A vacuum lifter hangs from its crane by a spool, held between two side members that are bolted to the sides of a 50.8 mm square upright tube. Measured from the lower of two M10 bolts through the tube, the upper one lies 23.6 mm forward and 27.2 mm up, and the M12 bolt of the spool lies 108.1 mm forward and 106.1 mm up. The pair of members together carries 3.5 kN at the spool, up to 5 degrees backward from straight up, on dry sites where they get knocked about. Each lifter takes two, so 1200 are needed a year.

Leaning back 5 degrees, the pull passes 91 mm from the upper M10 bolt, so the pair bends most there: 3.5 kN x 91 mm = 319 N m. A flat member keeps that bending in its own plane, where it is stiff, and needs no fold. I laser-cut it from 8 mm mild steel, 52 mm wide. Through the 10.5 mm bolt hole two of them have a section modulus of about 5360 mm3, so the stress is 60 MPa, a quarter of yield.

The upper bolt's 11.4 kN is shared by both plates and bears at about 71 MPa on each.

The spool's 12.5 mm hole lies on the strip's centre line, and the end is a full 26 mm radius round it, so the metal is even on all sides. The heel is rounded too, since it stands out where people handle the lifter. Tumbling takes off the cut edges before powder coating.

The model, in OpenSCAD:

```openscad
// Cheek, one of the two side members. Its origin is the lower M10 bolt, and its x runs through the upper one, 49 degrees up from forward.

$fn = 96;

// clearance holes
CLEAR_M10 = 10.5;
CLEAR_M12 = 12.5;

CHEEK_T = 8;
CHEEK_W = 52;
CHEEK_HEEL_R = 14;
CHEEK_BOLT_PITCH = 36;
CHEEK_SPOOL = [151, -12];

top = CHEEK_HEEL_R;
foot = CHEEK_HEEL_R - CHEEK_W;
eps = 0.01;

function unit(v) = v / norm(v);

// The arc of radius r that rounds corner p, coming from a and going on to b, counterclockwise.
function rounded(a, p, b, r) =
    let (
        u = unit(a - p),
        v = unit(b - p),
        half = acos(u * v) / 2,
        centre = p + unit(u + v) * r / sin(half),
        start = p + u * r / tan(half) - centre,
        from = atan2(start[1], start[0]),
        sweep = 180 - 2 * half,
        steps = ceil($fn * sweep / 360)
    )
    [for (i = [0 : steps]) centre + r * [cos(from + sweep * i / steps), sin(from + sweep * i / steps)]];

module outline() {
    heel = [-17, top];
    toe = [-1, foot];
    spool_foot = [CHEEK_SPOOL[0], foot];
    spool_top = [CHEEK_SPOOL[0], top];

    polygon(concat(
        rounded(spool_top, heel, toe, CHEEK_HEEL_R),
        rounded(heel, toe, spool_foot, 34),
        [spool_foot, spool_top]
    ));
    translate(CHEEK_SPOOL)
        circle(d = CHEEK_W);
}

// A round hole through the plate at each point.
module bore(points, d) {
    for (p = points)
        translate([p[0], p[1], -eps])
            cylinder(d = d, h = CHEEK_T + 2 * eps);
}

difference() {
    linear_extrude(CHEEK_T)
        outline();
    bore([[0, 0], [CHEEK_BOLT_PITCH, 0]], CLEAR_M10);
    bore([CHEEK_SPOOL], CLEAR_M12);
}
```
